The landing gear of a 15.3 kg spraying drone (tank full) is joined to the body through one level piece under the belly. Dimensions are in millimetres from the body's centre.

- Above: four posts, 12 across and 19.5 long, with M4 screws at (±92, ±78).
- Below: four leg brackets, each 42 (x) × 25 (y), centred at (±93, ±60), with M4 threads 14 to either side in x. Their screws come from above.
- The legs splay outward: each foot stands 124 outboard of its bracket's centre and carries 38 N in a level stand. Hard landings multiply this.
- The body has six 3 mm drain holes at radius 88, at 0°, 60° and so on. Spray from below mustn't reach them.
- Wet, with spray residue. 150 a year.

The splayed feet try to bend this piece across its width. Two feet on one side give 2 × 38 N × 124 mm = 9.4 N m. If the plate carries all of it, the weakest line runs through the inner bracket screws: 180 mm less two 4.5 mm holes. At 2 mm thick that line sees about 83 MPa, roughly a third of 6061-T6's yield, which leaves something for hard landings.

A frame with a cut-out middle would be lighter, but it would lose bending width and let spray up toward the drains. So the plate stays whole. At 232 × 180 mm it covers the full circle of drains and leaves 9 mm from the outermost hole centres to the edge.

Corners are rounded to 8 mm. All twelve holes are 4.5 mm, clearance for M4. It is a plain laser-cut blank, anodised against the residue.

CAD program (CadQuery, mm):

```python
"""Gear plate."""

import cadquery as cq

CLEAR = {3: 3.4, 4: 4.5}
GEAR_POSTS = [(sx * 92, sy * 78) for sx in (1, -1) for sy in (1, -1)]
LEG_Y = 60
GEAR_T = 2
GEAR_PLATE = (232, 180, 8)
BRACKET_X = 93
BRACKET_SCREW_X = 14
LEGS = [(1, -1), (1, 1), (-1, -1), (-1, 1)]
BRACKET_HOLES = [(sx * BRACKET_X + d * BRACKET_SCREW_X, sy * LEG_Y) for sx, sy in LEGS for d in (1, -1)]

length, width, corner_radius = GEAR_PLATE

plate = (
    cq.Workplane("XY")
    .rect(length, width)
    .extrude(GEAR_T)
    .edges("|Z")
    .fillet(corner_radius)
)

holes = (
    cq.Workplane("XY")
    .pushPoints(GEAR_POSTS + BRACKET_HOLES)
    .circle(CLEAR[4] / 2)
    .extrude(GEAR_T)
)

result = plate.cut(holes)
```
